- When a 2 t furnace pours, iron can splash back from the ladle in front of it. Hydraulic hoses, cables and a terminal box lie behind, between the two front stands. This part shields them.
- It also helps to keep the stands square to each other, since they carry the two pivots of the tilting body.
- Datum: the pit's floor and the stands' front edges.
- Sides: the stands' inner faces are 1480 mm apart and end at 1770 mm height.
- Below: a cross beam between the stands, its top at 390 mm and its front face level with the stands' front edges. Its corners have a radius of 16 mm.
- Behind: a straight cable pipe, 1100 mm long, is carried at 963 mm height. Its front touches a plane 30 mm behind the stands' front edges.
- Sparks, slag and radiant heat from the front.
- 60 a year.

One flat sheet closes the opening, because an open joint or a hole would let iron through.

- It is laser cut from 6 mm S235, welded to the cross beam and both stands, and painted with the frame.
- The width is 1476 mm, which brings both edges close enough to the stands to be welded. Held on three sides, the sheet works as a shear panel: the stands can't lean sideways without distorting it.
- A sheet of the full 1480 mm would have no play between the stands, which are already welded in place and may have drawn a little closer. The 1476 mm leave 2 mm a side, which the seams close.
- It is 1360 mm high. It stands on the beam at 390 mm and ends at 1750 mm, 20 mm below the stands' tops, so the side seams run along its whole height.
- The rear face lies 30 mm behind the stands' front edges, where the cable pipe is welded to it. That leaves 8 mm of the beam's flat top in front of the sheet for a weld.
- It weighs 1.476 × 1.36 m × 47 kg/m² = 94 kg, so it is placed by crane.

The model, in CadQuery:

```python
"""Splash plate, drawn lying flat: x runs across, y along its height, and z from its rear face to its front.

The origin is the middle of the rear face, 1070 mm above the pit's floor and 30 mm behind the stands' front edges.
"""

import cadquery as cq

BASE_TUBE = (200, 200, 8, 16)
TUBE = BASE_TUBE[0]
SIDE_X = 850  # from the furnace's middle to the middle of each stand
INNER_X = SIDE_X - TUBE / 2
FRONT_BEAM_Z = 190
CHEEK_T = 10
CHEEK_FACE = INNER_X - CHEEK_T
SPLASH_T = 6
SPLASH_TOP = 1750
SPLASH_PLAY = 2  # on each side, to go in between the welded stands; the seams close it
wide = 2 * (CHEEK_FACE - SPLASH_PLAY)
high = SPLASH_TOP - FRONT_BEAM_Z - TUBE
thick = SPLASH_T

result = cq.Workplane("XY").rect(wide, high).extrude(thick)
```
